One M12 screw in the end of a motor shaft has to hold a hardened pinion tight against the shaft's shoulder. This piece passes the screw's force to the pinion.

- The pinion's end face stands 4 mm beyond the shaft's tip. Its bore is Ø35 with a 10 mm keyway; the tooth roots are at Ø58.5.
- The screw's head is Ø18 and it is tightened to 116 N·m, about 48 kN.
- The piece must centre itself in the bore, and must not reach the shaft or the teeth.
- The next surface is 20 mm from the pinion's end face; the screw's head takes 12 of that.
- It turns at up to 3,000 rpm in grease, and reverses.
- One per robot, 300 a year.

The screw's head is only Ø18 and the bore is Ø35, so the force has to cross a gap. A stepped disc does it, turned from quenched and tempered 42CrMo4 bar and parted off.

The spigot is Ø34.6 and 3.5 mm long. It centres the disc in the bore and stops 0.5 mm short of the shaft, so all the force goes into the pinion. It also thickens the disc to 9.5 mm under the head, where the shear is 48,000 / (π × 18 × 9.5) = 89 MPa.

Bending is the harder load, and C45 is too weak for it. The force crosses from a mean radius of 7.9 mm under the head to 20.9 mm on the pinion, so the section across a diameter bears 48,000 × 13 / π = 199,000 N·mm. Its modulus is 367 mm³, which makes 540 MPa; normalised C45 yields at about 305, so a disc of it would dish and the screw would lose force. The bar is therefore 42CrMo4, bought quenched and tempered to a yield of at least 650 MPa, a fifth above that stress. It needs no heat treatment after turning.

The rim is Ø48 and 6 mm thick. It bears on a ring about 6.5 mm wide at some 60 MPa, and stays well inside the tooth roots. Disc and screw head together stand 18 mm high in the 20 available.

The hole is Ø13.5, plain clearance for M12.

The part in CadQuery (millimetres):

```python
"""Swivel washer."""

import cadquery as cq

CLEARANCE = 13.5  # for M12
SHAFT = 35
END_WASHER = (48, 6)  # diameter and thickness
WASHER_SPIGOT = 3.5  # reaches into the pinion's bore, short of the shaft


def end_washer_profile():
    """Clamps a pinion against the shaft's shoulder."""
    (d, thickness), hole, spigot = END_WASHER, CLEARANCE / 2, SHAFT / 2 - 0.2
    return [
        (hole, -WASHER_SPIGOT),
        (spigot - 0.5, -WASHER_SPIGOT),
        (spigot, 0.5 - WASHER_SPIGOT),
        (spigot, 0),
        (d / 2, 0),
        (d / 2, thickness - 1),
        (d / 2 - 1, thickness),
        (hole, thickness),
    ]


# of 42CrMo4, quenched and tempered to a yield of at least 650 MPa: C45 would dish
result = cq.Workplane("XZ").polyline(end_washer_profile()).close().revolve(360, (0, 0), (0, 1))
```
